- One of two equal halves of a grapple's frame. Together they carry two shells on cross pins and hang from a rotator.
- Datum: midway between the shell pivots, on their level; x along the frame, y across.
- Pivots: 50 mm pins along y at x = ±198. The shells' hubs and shims fill 110 mm each side of the middle.
- Top: a seat ring, 190 mm outside and 100 mm inside, rests at height 169. Eight M12 bolts pass through on a 160 mm circle, the first 22.5° from x. The other half meets this one at y = 0.
- A strap plate lies under the top; 12 mm gussets stand inside at x = ±54; reinforcing pads lie outside round the pivots, and guard rails inside the lower edge.
- Load: up to 80 kN outward at each pivot; 10 kN raking at blades 0.72 m below the seat.
- Outdoors, in rubble. 400 a year.

Raking bends the frame hardest where top and side meet, so no seam should lie there. Cheek and half the top are cut as one 10 mm S355 blank and folded round a 25 mm inside radius.

The cheek's inner face stands at 110 mm, against the hubs and shims. Its ends are rounded to 40 mm about the pivots, which leaves 15 mm round each 50 mm bore. That alone would carry 80 kN at 267 MPa, so the section relies on the pads outside.

Going up round the fold the plate narrows from 260 to 204 mm, still enough for the 190 mm ring. The top's opening is 112 mm against the ring's 100, which leaves a 6 mm land for a weld from below.

The bolt holes are 13.5 mm. They and the pivots are machined once both halves are welded together, because welding would pull separately bored halves out of line.

The part in CadQuery (millimetres):

```python
"""Frame half."""

from math import asin, atan2, cos, degrees, hypot, radians, sin
import cadquery as cq


def polar(radius, angle, centre=(0, 0)):
    return centre[0] + radius * cos(radians(angle)), centre[1] + radius * sin(radians(angle))


M12 = (12, 1.75)
CLEAR = {M12: 13.5}
PIVOT_X, PIVOT_Z = 198, 487
FRAME_TOP = 656
FRAME_T, FRAME_W, FOLD_R = 10, 240, 25
CHEEK_OUT = FRAME_W / 2
CHEEK_IN = CHEEK_OUT - FRAME_T
FRAME_H = FRAME_TOP - PIVOT_Z
END_R, SHOULDER_X, TOP_X = 40, 130, 102
FOLD_Y, FOLD_Z = CHEEK_IN - FOLD_R, FRAME_H - FRAME_T - FOLD_R
TOP_BORE = 112
PIVOT_D = 50

# the plate widens as it runs round the fold
sections = []
for k in range(7):
    plane = cq.Plane(
        origin=(0, *polar(FOLD_R + FRAME_T / 2, 15 * k, (FOLD_Y, FOLD_Z))),
        xDir=(1, 0, 0),
        normal=(0, *polar(1, 90 + 15 * k)),
    )
    width = 2 * (SHOULDER_X + (TOP_X - SHOULDER_X) * k / 6)
    sections.append(cq.Workplane(plane).rect(width, 2 * FRAME_T).val())
fold = (
    cq.Workplane("YZ")
    .center(FOLD_Y, FOLD_Z)
    .circle(FOLD_R + FRAME_T)
    .circle(FOLD_R)
    .extrude(SHOULDER_X + 1, both=True)
    .intersect(cq.Workplane(obj=cq.Solid.makeLoft(sections)))
)

# the cheek's sloping sides run from the shoulders tangent to the round ends
run_x = SHOULDER_X - PIVOT_X
normal = degrees(atan2(FOLD_Z, run_x) + asin(END_R / hypot(run_x, FOLD_Z))) - 90
mid_x, mid_z = polar(END_R, (normal - 90) / 2, (PIVOT_X, 0))
end_x, end_z = polar(END_R, normal, (PIVOT_X, 0))
cheek = (
    cq.Workplane("XZ", origin=(0, CHEEK_IN, 0))
    .moveTo(-PIVOT_X, -END_R)
    .lineTo(PIVOT_X, -END_R)
    .threePointArc((mid_x, mid_z), (end_x, end_z))
    .lineTo(SHOULDER_X, FOLD_Z)
    .lineTo(-SHOULDER_X, FOLD_Z)
    .lineTo(-end_x, end_z)
    .threePointArc((-mid_x, mid_z), (-PIVOT_X, -END_R))
    .close()
    .pushPoints([(-PIVOT_X, 0), (PIVOT_X, 0)])
    .circle(PIVOT_D / 2)
    .extrude(-FRAME_T)
)

flange = (
    cq.Workplane("XY", origin=(0, 0, FRAME_H - FRAME_T))
    .box(2 * TOP_X, FOLD_Y, FRAME_T, centered=(True, False, False))
    .faces(">Z")
    .workplane(origin=(0, 0, FRAME_H))
    .hole(TOP_BORE)
    .polarArray(80, 22.5, 360, 8)
    .hole(CLEAR[M12])
)

result = cheek.union(fold).union(flange)
```
